Each flank of a robot's forearm has a belt drive that needs a stiff, tight cover. Datum is the flank's machined face, at the wrist axis.

The face reaches 61 mm ahead of the axis and 393 mm behind it, and 51 mm to each side, with round ends. Ten M4 threads lie 48 mm ahead at ±24 mm, and 85, 175, 265 and 355 mm behind at ±45 mm. Between them a belt pocket is open to ±38.5 mm, and a 94 mm recess surrounds the wrist axis.

Pulleys 36 mm across stand 16 mm above the face, at the axis and at 175 or 275 mm behind it. On one flank a reducer of 66 mm diameter stands 1.5 mm proud at the axis.

Expect dust, drips and knocks, with sealing compound on the joint. Both flanks together need 2,000 a year.

Both flanks have the same holes, and the outline is symmetrical about its long axis, so one cover fits either side. At 2,000 a year one shape justifies a gravity die, which gives a smooth skin and even walls in A356.

The cover follows the face, about 454 × 102 mm. Its rim is 6 mm thick and cast with 2 mm extra below, which is faced off for a flat joint. Ten 4.5 mm holes have shallow 8 mm spot faces for the screw heads.

Inside the rim it rises to 23 mm. Walls and roof are about 4 mm, so there is 19 mm of room over pulleys that stand 16 mm high. The flanks lean 14° inside and out: the casting leaves die and core freely, and the wall stays even. Edges on top are rounded by 8 mm.

The narrowest sealing width is about 4 mm, beside the 94 mm recess. That is the place to watch for leaks.

The model, in build123d:

```python
"""Forearm cover. Bedded on sealing compound."""

import math
from typing import NamedTuple
from build123d import *

FRONT = Vector(1, 0, 0)
LEFT = Vector(0, 1, 0)
UP, DOWN = Vector(0, 0, 1), Vector(0, 0, -1)
PIPE = 9.73  # G1/8
PITCH = {3: 0.5, 4: 0.7, 5: 0.8, 6: 1, 8: 1.25, PIPE: 0.907, 10: 1.5, 12: 1.75, 16: 2}
TAP_DRILL = {3: 2.5, 4: 3.3, 5: 4.2, 6: 5, 8: 6.8, 10: 8.5, 12: 10.2, 16: 14}
CLEAR = {3: 3.4, 4: 4.5, 5: 5.5, 6: 6.6, 8: 9, 10: 11, 12: 13.5, 16: 18}
STANDING = (Align.CENTER, Align.CENTER, Align.MIN)
STOCK = 3  # a third of the depth that skim clears; this cover's own stock is 2
DRAFT = 1.5


def facing(out, x=0, y=0, z=0):
    """The plane through a point that looks one way."""
    return Plane((x, y, z), x_dir=LEFT if abs(out.X) == 1 else FRONT, z_dir=out)


class Holes(NamedTuple):
    """Like holes at spots of a face. kind: plain, tapped or reamed; sink: diameter and depth of a counterbore."""

    face: Plane
    spots: list
    d: float
    depth: float
    kind: str = "plain"
    blind: bool = False
    sink: tuple = (0, 0)

    def places(self, lift=0):
        return [self.face.location * Pos(u, v, lift) for u, v in self.spots]

    def heads(self):
        return self.places(-self.sink[1])


def grid(us, vs):
    return [(u, v) for u in us for v in vs]


FOREARM = [(10, 0, 54), (-352, 10, 44), (-352, -10, 44)]
COVER_SPOTS = grid((48,), (-24, 24)) + grid((-85, -175, -265, -355), (-45, 45))
COVER_RIM, COVER_H, COVER_WALL = 6, 23, 4
COVER_HOLES = Holes(facing(UP, z=COVER_RIM), COVER_SPOTS, CLEAR[4], COVER_RIM, sink=(8, 1))


def tangents(rounds):
    """For each circle (u, v, radius) of an anticlockwise outline: where it is met, the middle of its arc, and where it is left. A negative radius is a hollow corner."""
    ways = [math.atan2(b[1] - a[1], b[0] - a[0]) - math.acos((a[2] - b[2]) / math.dist(a[:2], b[:2])) for a, b in zip(rounds, rounds[1:] + rounds[:1])]
    arcs = []
    for (u, v, r), met, left in zip(rounds, ways[-1:] + ways, ways):
        sweep = (left - met) % math.tau - math.tau * (r < 0)
        arcs.append([(u + r * math.cos(met + sweep * f), v + r * math.sin(met + sweep * f)) for f in (0, 0.5, 1)])
    return arcs


def contour(rounds, on=Plane.XY, inset=0):
    """The sketch that lines and arcs round these circles enclose."""
    arcs = tangents([(u, v, r - inset) for u, v, r in rounds])
    with BuildSketch(on) as sketch:
        with BuildLine():
            for arc, following in zip(arcs, arcs[1:] + arcs[:1]):
                if math.dist(arc[0], arc[2]) > 1e-6:
                    ThreePointArc(*arc)
                Line(arc[2], following[0])
        make_face()
    return sketch.sketch


def slab(rounds, low, high, on=Plane.XZ, draft=DRAFT, edge=(0, 0), parting=0):
    """An outline between two heights over a plane, drafted away from the parting, its lower and upper edges rounded."""
    levels = [low, parting, high] if low < parting < high else [low, high]
    with BuildPart() as part:
        loft([contour(rounds, on.offset(h), abs(h - parting) * math.tan(math.radians(draft))) for h in levels], ruled=True)
        for end, radius in zip((0, -1), edge):
            if radius:
                fillet(part.faces().sort_by(Axis(on.origin, on.z_dir))[end].edges(), radius)
    return part.part


def spin(profile, on=Plane.XY, mode=Mode.ADD):
    """Revolves corners (radius, height) or (radius, height, fillet) about a plane's normal."""
    with BuildSketch(Plane(on.origin, on.x_dir, -on.y_dir)) as half:
        Polygon(*[p[:2] for p in profile], align=None)
        for r, h, radius in (p for p in profile if len(p) == 3):
            fillet(half.vertices().sort_by_distance((r, h))[0], radius)
    revolve(half.sketch, Axis(on.origin, on.z_dir), mode=mode)


def drill(*patterns):
    for holes in patterns:
        r, depth, (sink, sunk) = holes.d / 2, holes.depth, holes.sink
        corners = [(0, 0), (sink / 2, 0), (sink / 2, -sunk), (r, -sunk)] if sink else [(0, 0), (r, 0)]
        if holes.blind and holes.kind == "reamed":
            corners += [(r, -depth - 0.8), (r - 0.15, -depth - 0.8), (r - 0.15, -depth - 1.5), (0, -depth - 1.5 - (r - 0.15) * math.tan(math.radians(20)))]
        elif holes.blind and holes.kind == "plain":
            corners += [(r, -depth), (0, -depth - r * math.tan(math.radians(20)))]
        elif holes.blind:
            core = TAP_DRILL[holes.d] / 2
            floor = depth + 3 * PITCH[holes.d]
            corners += [(r, -depth), (core, -depth), (core, -floor), (0, -floor - core * math.tan(math.radians(20)))]
        else:
            corners += [(r, -depth), (0, -depth)]
        with BuildPart(mode=Mode.PRIVATE) as cutter:
            spin(corners)
        with Locations(*holes.places()):
            add(cutter.part, mode=Mode.SUBTRACT)


def skim(face, across, height=3 * STOCK):
    """Takes the stock off a face."""
    with Locations(face):
        Cylinder(across / 2, height, align=STANDING, mode=Mode.SUBTRACT)


def blend(part, radius):
    """Fillets the corner where the last feature meets the casting."""
    fillet(part.edges(Select.NEW), radius)


COVER_EDGE = [(u, v, r - 3) for u, v, r in FOREARM]


def cover_outside():
    with BuildPart() as part:
        add(slab(COVER_EDGE, -2, COVER_RIM, Plane.XY, 3, (0, 1.5), -2))
        add(slab([(u, v, r - 11) for u, v, r in COVER_EDGE], COVER_RIM - 1, COVER_H, Plane.XY, 14, (0, 8), COVER_RIM - 1))
        blend(part, 2)
    return part.part


def cover_room():
    return slab([(u, v, r - 9 - COVER_WALL) for u, v, r in COVER_EDGE], -3, COVER_H - COVER_WALL, Plane.XY, 14, (0, 4), -3)


def lift(height):
    return Pos(0, 0, height)


with BuildPart() as part:
    add(cover_outside())
    add(cover_room(), mode=Mode.SUBTRACT)
    skim(facing(DOWN, -170), 500)
    drill(COVER_HOLES)

result = part.part
```
